We need the upright of a rooster weather vane, which carries everything above the roof mount.

Heights are from the top of the cast foot it stands on.
- The foot is 23 mm across, with a 16 mm bore 52 mm deep, chamfered 1 mm. A 4 mm pin enters from behind, 30 mm down.
- Collars, a large globe and two letter hubs slide on from above; their bores are 20.5 mm.
- Each letter hub is locked by an M5 cup-point screw, at heights 163 and 195. The screws' tips reach to 8 mm from the axis. The letters must turn to any heading without dropping when the screws are eased.
- A small globe with a 16.5 mm bore rests at 249.
- The top is at 326 and holds a 10 mm pivot pin, sunk 25 mm.

The worst gust equals 84 N sideways at the top. It stands in rain and frost. Yearly need: 400.

Everything slides over a 20 mm size, so I start from drawn 6061-T6 bar of that diameter and leave its skin on the middle step. Only the ends and grooves are turned. Above 249 mm the bar drops to 16 mm, which makes the small globe's shoulder.

The spigot is 15.9 mm across and 50 mm long, which leaves 0.1 mm for epoxy and 2 mm under its end. A 4 mm cross hole takes the pin. This root is the highest loaded section: 84 N x 326 mm = 27.4 N m over 395 mm³, or 69 MPa. A 1 mm radius eases the corner, where I estimate 130 MPa against a yield of 240.

Two grooves, 6 mm wide with a 16 mm floor, take the set screws. They run all round, so the letters can face any way, and their sides keep an eased hub from sliding down.

The top is drilled 10.1 mm for the bonded pivot pin. Enamel protects the outside.

CAD program (CadQuery, mm):

```python
"""Mast. From the shoulder that stands on the foot."""

from math import radians, tan
import cadquery as cq

BOND = 0.1  # play of a seat that is bonded with epoxy
POINT = 118  # drill point
LEAD = 0.5  # lead-in on ends that go into a hole, three times as long
LOWER_STEP_Z = 186
LETTERS_Z = 365
UPPER_STEP_Z = 435
ARROW_Z = 567
MIDDLE_D = 20
UPPER_D = 16
SPIGOT_D, SPIGOT_L, SPIGOT_CORNER = 16, 50, 1
CROSS_PIN_D = 4
CROSS_PIN_DROP = 30
GROOVE_CORNER = 1.5
HUB_GAP = 3
PIN_D = 10
PIN_HOLE_L = 25
SET_Y = 16
GROOVE_D, GROOVE_W = 16, 6  # the set screws bear in grooves, so eased letters turn without dropping
HUB_DROP = 52
MAST_TOP_Z = ARROW_Z - HUB_DROP - HUB_GAP


def point_length(d):
    return d / 2 / tan(radians(POINT / 2))


def blind_hole(d, depth):
    """A drilled hole along +z, with the drill's point."""
    return (
        cq.Workplane("XZ")
        .polyline([(0, -1), (d / 2, -1), (d / 2, depth), (0, depth + point_length(d))])
        .close()
        .revolve(360, (0, 0, 0), (0, 1, 0))
    )


def groove(outer_d, floor_d, width):
    """A turned groove about z = 0."""
    section = (
        cq.Sketch()
        .push([((floor_d + outer_d) / 2, 0)])
        .rect(outer_d, width)
        .reset()
        .vertices()
        .fillet(GROOVE_CORNER)
    )
    return cq.Workplane("XZ").placeSketch(section).revolve(360, (0, 0, 0), (0, 1, 0))


spigot_r, step, top = (SPIGOT_D - BOND) / 2, UPPER_STEP_Z - LOWER_STEP_Z, MAST_TOP_Z - LOWER_STEP_Z
mast = (
    cq.Workplane("XZ")
    .moveTo(0, -SPIGOT_L)
    .lineTo(spigot_r - LEAD, -SPIGOT_L)
    .lineTo(spigot_r, 3 * LEAD - SPIGOT_L)
    .lineTo(spigot_r, -SPIGOT_CORNER)
    .tangentArcPoint((SPIGOT_CORNER, SPIGOT_CORNER))
    .lineTo(MIDDLE_D / 2, 0)
    .lineTo(MIDDLE_D / 2, step)
    .lineTo(UPPER_D / 2, step)
    .lineTo(UPPER_D / 2, top)
    .lineTo(0, top)
    .close()
    .revolve(360, (0, 0, 0), (0, 1, 0))
)
for y in (-SET_Y, SET_Y):
    mast = mast.cut(groove(MIDDLE_D, GROOVE_D, GROOVE_W).translate((0, 0, LETTERS_Z - LOWER_STEP_Z + y)))

pin_hole = blind_hole(PIN_D + BOND, PIN_HOLE_L).rotate((0, 0, 0), (1, 0, 0), 180).translate((0, 0, top))
cross_pin_hole = (
    cq.Workplane("XZ", origin=(0, 0, -CROSS_PIN_DROP))
    .circle(CROSS_PIN_D / 2)
    .extrude(MIDDLE_D / 2, both=True)
)

result = mast.cut(pin_hole).cut(cross_pin_hole)
```
